This bracket holds a drone's cargo latch. Origin on the pawl's pivot, X forward, Y left, Z up.

The deck's top is at Z = -7, with a slot 4.4 mm wide from X = -9.7 to 42 and screw holes from below at (-7, ±12) and (38, ±12). Rain must not come up the slot. The pawl is 3 mm thick in the plane Y = 0, with a 23 mm hub and a 7 mm lever that rests at 38° above X. It turns on a 4 × 16 mm pin, slides in from behind and loads the pin with 120 N.

Also to hold: a servo with its shaft at (17, 10), 20 mm horn from Y = 2.3 to 6.3, case from Y = 9, ears on Y = 15 with screws at X = -14 and 29; a 2 mm spring pin at (38, 15) from the right, 5 N; a 4 mm sensor along Y at (30.9, 22.1), also from the right. The ceiling is Z = 29. 100 a year.

Everything here is placed from one pivot, so one sintered PA12 piece holds it all. Two cheeks carry the pin in double shear. Each is 6 mm thick at the pin, so 120 N presses with 120 / (2 × 6 × 4) = 2.5 MPa.

The cheeks close round the pawl's hub with 0.3 mm of clearance. Filled with grease, that gap keeps rain out at the sides and in front. The slot between them is open at the back, where the pawl slides in. Left open, it would let rain in: at the deck's top the hub reaches back to X = -√(11.5² - 7²) = -9.1 and the deck's slot to -9.7, so a gap of 0.6 mm leads straight up. A polyester sheet, 15 × 15 × 0.2 mm, therefore closes the back. It is glued across the backs of the cheeks, flush with their undersides, once the pawl and its pin are in. It clears the hub by 12 - 11.5 = 0.5 mm, and the space between is then packed with grease. The sheet is thin because a spacer of the drone's frame stands 1 mm behind the cheeks. In front the slot between the cheeks ends in a 38° slope, on which the lever rests as its stop.

The left cheek is hollowed for the servo's horn. Two posts end at Y = 15 for the ears. On the right, a 4 mm wall holds the spring pin, and a thicker post holds the sensor; it ends at Z = 26.6, below the ceiling. Four bosses, 9 mm high, take thread-forming screws from under the deck.

The part in build123d (millimetres):

```python
"""Latch bracket. Two cheeks carry the pivot pin, and close round the pawl's hub as a greased labyrinth."""

import math
from build123d import *

ARM_Z = 312
PILOT, SMALL_PILOT = 2.3, 1.7  # for 2.9 and 2.2 thread-forming screws
SOCKET_PLAY = 0.3  # a tube or pin in a sintered socket
PLATE_GAP = 36
DECK_Z = ARM_Z - PLATE_GAP / 2
PAWL_Z = 301
PAWL_T = 3
PAWL_R = 44
PAWL_HUB = 23
PAWL_PLAY = 0.3
LEVER_ANGLE = 38
LEVER_W = 7
LEVER_ELBOW = 38
SPRING_ARM = 15
SPRING_SPAN = 38
SENSOR_LAG = 2.5
SPRING_PIN_D = 2
PIVOT_D = 4
CHEEKS, WALL_Y = 15.6, (-14, -10)
HORN = (17, 10)
HORN_D = 20
SERVO_Y = (9, 36)
SERVO_EARS = (-31, 12)
SERVO_EAR_Y = 15
LATCH_SCREWS, PAWL_SLOT = [(x, y) for x in (-7, 38) for y in (-12, 12)], (-9.7, 42)
CUT = Mode.SUBTRACT


def polar(r, angle):
    return r * math.cos(math.radians(angle)), r * math.sin(math.radians(angle))


def rod(a, b, d, mode=Mode.ADD):
    """A round bar or hole from point to point."""
    way = Vector(b) - Vector(a)
    add(Solid.make_cylinder(d / 2, way.length, Plane(a, z_dir=way)), mode=mode)


def posts(spots, d, z0, z1, mode=Mode.ADD):
    """Upright bosses or holes."""
    add([Solid.make_cylinder(d / 2, z1 - z0, Plane((x, y, z0))) for x, y in spots], mode=mode)


def block(xs, ys, zs, r=0, mode=Mode.ADD):
    """A pad or pocket between limits, with upright corners of radius r."""
    xs, ys, zs = sorted(xs), sorted(ys), sorted(zs)
    box = Solid.make_box(xs[1] - xs[0], ys[1] - ys[0], zs[1] - zs[0], Plane((xs[0], ys[0], zs[0])))
    add(box.fillet(r, box.edges().filter_by(Axis.Z)) if r else box, mode=mode)


def about(width, middle=0):
    return middle - width / 2, middle + width / 2


SPRING_PIN = (0, SPRING_ARM)
ANCHOR_PIN = (SPRING_PIN[0] + SPRING_SPAN, SPRING_PIN[1])
SENSOR_SPOT = polar(LEVER_ELBOW, LEVER_ANGLE - SENSOR_LAG)
SERVO_SCREWS = [(HORN[0] + x, HORN[1]) for x in SERVO_EARS]


def across(spot, d, y0, y1, mode=Mode.ADD):
    rod((spot[0], y0, spot[1]), (spot[0], y1, spot[1]), d, mode)


floor, slot = DECK_Z - PAWL_Z, about(PAWL_T + 2 * PAWL_PLAY)
with BuildPart() as p:
    block((-12, PAWL_SLOT[1] + 3), about(32), (floor, floor + 2), 3)
    block((-12, 19), about(CHEEKS), (floor, 8))
    across(HORN, HORN_D + 1.5, slot[1], CHEEKS, CUT)
    block(about(HORN_D + 1.5, HORN[0]), (slot[1], CHEEKS), (4, 8), mode=CUT)
    across((0, 0), PAWL_HUB + 2 * PAWL_PLAY, *slot, CUT)
    block((-12, 0), slot, (floor, 8), mode=CUT)  # the pawl slides in here; a glued sheet then closes the back
    block((0, PAWL_HUB / 2 + PAWL_PLAY), slot, (0, 8), mode=CUT)
    with Locations(Rot(0, -LEVER_ANGLE, 0)):  # the lever rests on this slope
        block((0, PAWL_R), slot, (-LEVER_W / 2, PAWL_R), mode=CUT)
    block((SENSOR_SPOT[0] - 5, ANCHOR_PIN[0] + 4), WALL_Y, (floor, ANCHOR_PIN[1] + 4))
    block(about(10, SENSOR_SPOT[0]), (WALL_Y[0] - 2, WALL_Y[1]), (floor, SENSOR_SPOT[1] + 4.5))
    for x, z in SERVO_SCREWS:
        block(about(7, x), (SERVO_Y[0], SERVO_EAR_Y), (floor, z + 4))
        across((x, z), SMALL_PILOT, SERVO_Y[0], SERVO_EAR_Y, CUT)
    block([x for x, _ in SERVO_SCREWS], (SERVO_Y[0], SERVO_EAR_Y), (floor, floor + 4))
    posts(LATCH_SCREWS, 7, floor, floor + 9)
    posts(LATCH_SCREWS, PILOT, floor, floor + 9, CUT)
    across((0, 0), PIVOT_D + SOCKET_PLAY, WALL_Y[0] - 2, CHEEKS / 2, CUT)
    for spot, d in ((ANCHOR_PIN, SPRING_PIN_D), (SENSOR_SPOT, 4)):
        across(spot, d + SOCKET_PLAY, WALL_Y[0] - 2, WALL_Y[1], CUT)

result = p.part
```
